Each end of an open AT10 belt lies in a toothed aluminium block, and something must keep its teeth from climbing out. Please design that piece.

The block is 70 mm along the belt, 64 across and 16 thick. Its datum is the centre of its toothed face. Four 6.6 mm holes pass through it at 40 mm along by 46 mm across, for M6 screws with low heads 3.3 mm high. The belt is 32 mm wide, its back is 2 mm thick above the block's face, and its tooth flanks slope at 25 degrees.

Peak belt pull is 1,740 N. Above the toothed face there are 12 mm of free height, screw heads included. The same piece serves two axes, four to a machine, so 800 a year.

Sloping flanks turn pull into lift: 1,740 x tan 25° is about 810 N, if friction is ignored. A stiff plate over the belt, held by the block's own four screws, takes 200 N at each.

It is sawn from bright S235 flat bar to the block's 70 x 64. A bed 33 mm wide is milled along it, and the holes are drilled in the same set-up. The bed is 1.8 mm deep against a belt back of 2 mm. When the rims land on the block, the belt is squeezed by 0.2 mm and no more, however hard the screws are pulled.

The plate is 6 mm thick, so 4.2 mm remain over the belt. With the lift spread across the 46 mm between screws, bending is about 810 x 46 / 8 over 206 mm³, or 23 MPa. With heads it stands 9.3 mm high. Zinc plating protects it.

CAD program (CadQuery, mm):

```python
"""Belt cover. Its bed is shallower than the belt's back: screwed down on the clamp, it presses the teeth into their gaps."""

import cadquery as cq

CLEAR = {3: 3.2, 4: 4.5, 5: 5.5, 6: 6.6, 8: 9, 10: 11, 12: 13, 16: 17}
BELT_BACK = 2
GRIP_L = 70
GRIP_W = 64
GRIP_SCREWS = (40, 46)
GRIP_COVER_T, GRIP_BED, GRIP_SQUEEZE = 6, 33, 0.2

STANDING = (True, True, False)

cover = (
    cq.Workplane("XY")
    .box(GRIP_L, GRIP_W, GRIP_COVER_T, centered=STANDING)
    .cut(cq.Workplane("XY").box(GRIP_L, GRIP_BED, BELT_BACK - GRIP_SQUEEZE, centered=STANDING))
    .cut(
        cq.Workplane("XY")
        .rarray(*GRIP_SCREWS, 2, 2)
        .circle(CLEAR[6] / 2)
        .extrude(GRIP_COVER_T)
    )
)

result = cover
```
